Behind a vehicle's conveyor lies a motor bay between two upright steel plates. Two equal ties hold these plates apart and parallel.
- The plates' inner faces are 475 mm apart, and both are 10 mm steel.
- One tie runs 600 mm left of the centreline and the other 100 mm right of it, both 480 mm above the floor.
- A frame lies below, its top at 440 mm. The gearmotor starts 290 mm right of the centreline.
- In an emergency stop a 2,500 kg rack slowing at 1.1 m/s² leans on the rear plate. Let one tie alone take that push, about 3 kN along its length.
- The assembly is never taken apart and is painted whole. 40 ties are needed a year.

A 3 kN push is small for any tube that can be welded comfortably. I take square tube of 40 x 40 x 3 in mild steel, sawn to 475 mm with both ends square. At its weakest section, through the vent hole, it has about 390 mm², so the push makes only 8 MPa.

A flat bar of the same area would also carry the push, but it would bend easily about its thin side while the plates are being welded. The square tube is equally stiff both ways and stands 20 mm above the frame below.

Welding both ends against plates seals the tube. A 10 mm hole in the middle of the underside lets the hot gas out, so that it doesn't blow through the last of the weld.

The model, in FreeCAD:

```python
"""Bay tie."""

import FreeCAD as App
import Part
from FreeCAD import Vector

LEAD_HOLE = 10
PLATE_T = 10
FRAME = 40, 40, 3
DECK_Y = (-1885, 1765)
BULKHEAD_Y = 1270


def rounded_bar(length, w, h, radius):
    bar = Part.makeBox(length, w, h, Vector(-length / 2, -w / 2, -h / 2))
    edges = [e for e in bar.Edges if e.BoundBox.XLength > length / 2]
    return bar.makeFillet(radius, edges)


def tube(section, length):
    """EN 10219 hollow section along x about the origin: width along y, height along z."""
    w, h, wall = section
    outside = rounded_bar(length, w, h, 2 * wall)
    inside = rounded_bar(length, w - 2 * wall, h - 2 * wall, wall)
    return outside.cut(inside)


TIE_L = DECK_Y[1] - BULKHEAD_Y - 2 * PLATE_T


def vent(section):
    return Part.makeCylinder(LEAD_HOLE / 2, section[2], Vector(0, 0, -section[1] / 2))  # lets the welding gas out


def make_vented_tube(section, length):
    return tube(section, length).cut(vent(section))


result = make_vented_tube(FRAME, TIE_L)
Part.show(result)
```
